Wheel body for a direct-drive robot wheel, whose motor sits inside it round a standing shaft. Positions run along the axle from the tread's middle, outward positive.

- Carries a solid tyre of 134 mm bore, from -22 to +22, bonded on.
- Carries the motor's magnet ring, 118 mm outside, from -16 to +13, bonded in from the inner side. The gap to the standing stator is only 0.5 mm.
- Stator windings reach +15, within 98 mm diameter.
- Runs on a 15 x 32 x 9 mm ball bearing, from +16 to +25, where the shaft ends.
- A cover closes the inner side at -22 and holds the wheel's second ball bearing, 17 x 35 x 10 mm, from -24 to -14. It has a 2 mm spigot for a 118 mm bore and eight M4 screws on a 126 mm circle.
- Wheel load 165 N, torque 15 N m peak, 200 rpm.
- Nothing may pass +33.
- Indoor dust must stay out. Yearly need: 200.

The 0.5 mm motor gap decides how this is made. Bearing seat, magnet bore and cover bore must share one axis, so all are turned in one chucking from the open side. Aluminium 6061 keeps the wheel light and turns well.

The end wall starts at +16, 1 mm clear of the windings, and is 9 mm thick to take the bearing's full width. Behind the bearing a 26 mm relief leaves a 3 mm shoulder for the outer ring and 1 mm of air past the shaft's tip. The outer face stays closed against dust and ends at +28.5.

A step down to 110 mm bore stops the magnet ring at +13. Outside, a 140 mm flange, 3 mm thick, stops the tyre. The rim between them is 8 mm thick, so the M4 threads on the 126 mm circle have 2 mm of metal on each side. They are 9.5 mm deep and made in a jig.

The model, in CadQuery:

```python
"""Hub."""

import math
import cadquery as cq

PITCH = {3: 0.5, 4: 0.7, 5: 0.8, 6: 1, 6.35: 1.27, 8: 1.25, 16: 1}
LEAD_IN = 0.5
TYRE_W = 44
HUB_D, RIM_D, HUB_BORE, HUB_STEP_D = 134, 140, 118, 110
HUB_IN, HUB_STEP, HUB_FLOOR, HUB_OUT, HUB_NOSE, NOSE_D = -TYRE_W / 2, 13, 16, 25, 28.5, 50
COVER_PCD = 126
COVER_SCREWS = 8
COVER_THREAD = 9.5
OUTER_BEARING = (15, 32, 9, 20.4)
RELIEF_D = 26
HOUSING_FIT = 0.018
COVER_HOLES = [(COVER_PCD / 2 * math.cos(a), COVER_PCD / 2 * math.sin(a)) for a in (2 * math.pi * k / COVER_SCREWS for k in range(COVER_SCREWS))]


def tapped(plane, places, d, depth):
    """Blind tapped holes, each up the normal of the plane, drilled three pitches deeper."""
    holes = plane.pushPoints(places)
    thread = holes.circle(d / 2).extrude(depth)
    drill = holes.circle(round(d - PITCH[d], 1) / 2).extrude(depth + 3 * PITCH[d], combine=False)
    return thread.union(drill)


def at_corner(edge, corners):
    """Whether a round edge lies at one of the (diameter, z) corners."""
    return any(abs(2 * edge.radius() - d) < 0.01 and abs(edge.Center().z - z) < 0.01 for d, z in corners)


SHAFT_TIP = HUB_FLOOR + OUTER_BEARING[2]
RELIEF_Z = SHAFT_TIP + 1
HUB_SEAT = OUTER_BEARING[1] - HOUSING_FIT

outline = [(0, HUB_NOSE), (0, RELIEF_Z), (RELIEF_D, RELIEF_Z), (RELIEF_D, SHAFT_TIP), (HUB_SEAT, SHAFT_TIP), (HUB_SEAT, HUB_FLOOR),
           (HUB_STEP_D, HUB_FLOOR), (HUB_STEP_D, HUB_STEP), (HUB_BORE, HUB_STEP), (HUB_BORE, HUB_IN), (HUB_D, HUB_IN), (HUB_D, -HUB_IN),
           (RIM_D, -HUB_IN), (RIM_D, HUB_OUT), (NOSE_D + 2 * (HUB_NOSE - HUB_OUT), HUB_OUT), (NOSE_D, HUB_NOSE)]
breaks = [outline[k] for k in (5, 9, 10, 13)]  # the corners that get a lead-in

hub = (
    cq.Workplane("XZ")
    .polyline([(d / 2, z) for d, z in outline])
    .close()
    .revolve(360, (0, 0, 0), (0, 1, 0))
    .edges("%CIRCLE")
    .filter(lambda e: at_corner(e, breaks))
    .chamfer(LEAD_IN)
    .cut(tapped(cq.Workplane("XY", origin=(0, 0, HUB_IN)), COVER_HOLES, 4, COVER_THREAD))
)

result = hub
```
